A control cabinet has a flush door in its 2 mm front sheet. The door needs something to close against, the latch something to grip, and the door's stay something to hook behind when it stands open.

Measure from the middle of the door opening's lower edge. The opening is 570 mm wide and 326 mm high. The door is also 2 mm thick and leaves a gap of 1 mm all round. Hinges are on one side; the nuts of their screws stand behind the sheet up to about 17 mm outside the opening. On the other side a latch cam turns in behind the stop, with its near face 4.4 mm behind the door's front, and reaches 5 mm past the opening's edge. The stay hooks over the lower edge, 60 mm from the hinge line, and is 24 mm wide. The sheet's bottom bend begins 7 mm below the opening, its top bend 10 mm above it. 200 cabinets a year, used indoors.

One flat C-shaped frame behind the front sheet does all three jobs. I laser-cut it from 2 mm DC01, like the sheet it is welded to. Flat on the sheet's back, it puts the closed door's face flush without adjustment.

Its inner edge reaches 8 mm behind the door on three sides. Together door and stop are 4 mm thick, so the cam, at 4.4 mm, slides in with 0.4 mm of play. On the latch side the frame is 30 mm wide, and the cam overlaps it by 14 mm.

The lower strip is 15 mm wide and laps the sheet by only 6 mm, because the sheet's bend begins at 7 mm. Its free edge is what the stay hooks over. It starts 31 mm from the opening's hinge edge, so it is there across the stay's whole width.

The hinge side has no strip. The hinges already hold that edge of the door, and the nuts of their screws would lie in its way.

CAD program (CadQuery, mm):

```python
"""Door stop.

The middle of the door opening's lower edge is at y = 0, z = 1440. The sheet's back is at x = 0,
+x points out of the cabinet, and the hinges are on the -y side.
"""

import cadquery as cq

SHEET = 2
DOOR_HALF = 284
DOOR_LOW = 1441
DOOR_TOP = 1765
DOOR_LAP = 8

end, lap = 30 - DOOR_HALF, DOOR_LAP

part = (
    cq.Workplane("YZ")
    .polyline([
        (end, DOOR_LOW - 7), (DOOR_HALF + 22, DOOR_LOW - 7), (DOOR_HALF + 22, DOOR_TOP + 10), (end, DOOR_TOP + 10),
        (end, DOOR_TOP - lap), (DOOR_HALF - lap, DOOR_TOP - lap), (DOOR_HALF - lap, DOOR_LOW + lap), (end, DOOR_LOW + lap),
    ])
    .close()
    .extrude(-SHEET)
    .edges("|X and (not <Y)")
    .fillet(4)
)

result = part
```
